Small lithium cells keep a robot's position counts while it is switched off. They sit on a circuit board inside the base's cable box. Design the lid that closes this part of the box and brings the board out with it.

- Box opening: 62 × 92 mm with 9 mm corners, in a flat machined face. All positions are from its centre.
- Box threads: four M5 at 78 × 108 mm. A 0.8 mm rubber gasket lies between.
- Board: 54 × 84 × 1.6 mm, with four 3.2 mm holes at 45 × 75 mm, held 7 mm off the lid by spacers and M3 × 12 screws.
- Room on the face: 100 × 130 mm.
- Workshop dust, spatter and knocks from outside.
- Also in the box: the robot's 220 V motor leads. The box is of painted cast iron and is earthed.

A flat plate does everything asked here, and the washers under its screws earth it. It is laser-cut from 4 mm mild steel, which shrugs off spatter and knocks, and is then powder coated.

At 94 × 124 mm it overlaps the opening by 16 mm all round. The M5 screws pass through 5.5 mm holes in the middle of that band, 8 mm from the edge, so the gasket is pressed on both sides of them.

With plain screws alone, the lid would have no sure path to earth: powder coat and rubber part it from the box, and a damaged motor lead could make it live. So a serrated contact washer, 5.3 × 9 × 0.6 mm, goes under each M5 head. Its teeth bite through the coat to the steel, and the screw leads on into the box's thread. Washer, lid and gasket take 5.4 mm of an M5 × 14 screw, which leaves 8.6 mm for that thread.

The board hangs on the lid itself, from four tapped M3 holes. The thickness suits those threads: an M3 × 12 screw spends 1.6 mm on the board and 7 mm on the spacer. That leaves 3.4 mm in the plate, nearly seven turns, and the tip stays below the outer face. The board clears the opening by 4 mm on every side, so lid, board and cells come out in one movement.

The part in FreeCAD (millimetres):

```python
"""Battery lid."""

import FreeCAD as App
import Part
from FreeCAD import Vector

CLEARANCE = {3: 3.4, 4: 4.5, 5: 5.5, 6: 6.6, 8: 9, 10: 11, 12: 13.5, 16: 18}
PLATE_T = 4


def grid(width, height, x=0, y=0):
    return [(x + i * width / 2, y + j * height / 2) for i, j in ((-1, -1), (1, -1), (1, 1), (-1, 1))]


PLATE_H = 124
PLATE_RIM = 16
BATTERY_LID = (73, 94)


def plate_spots(width, x=0):
    return grid(width - PLATE_RIM, PLATE_H - PLATE_RIM, x)


BOARD_SPOTS = grid(45, 75)
# Threads are plain, at their major diameter
LID_HOLES = [(x, y, 3) for x, y in BOARD_SPOTS]


def flat_plate(width, height, radius, thickness, rounds=()):
    """A laser-cut plate with round cuts (x, y, diameter)."""
    plate = Part.makeBox(width, height, thickness, Vector(-width / 2, -height / 2, 0))
    upright = [e for e in plate.Edges if e.BoundBox.ZLength > thickness / 2]
    plate = plate.makeFillet(radius, upright)
    return plate.cut([Part.makeCylinder(d / 2, thickness + 2, Vector(x, y, -1)) for x, y, d in rounds])


def passes(spots, size):
    """Round cuts that let screws of a size pass."""
    return [(x, y, CLEARANCE[size]) for x, y in spots]


# A serrated contact washer under each M5 head bites through the coat and earths the lid
result = flat_plate(BATTERY_LID[1], PLATE_H, 6, PLATE_T, passes(plate_spots(BATTERY_LID[1]), 5) + LID_HOLES)
Part.show(result)
```
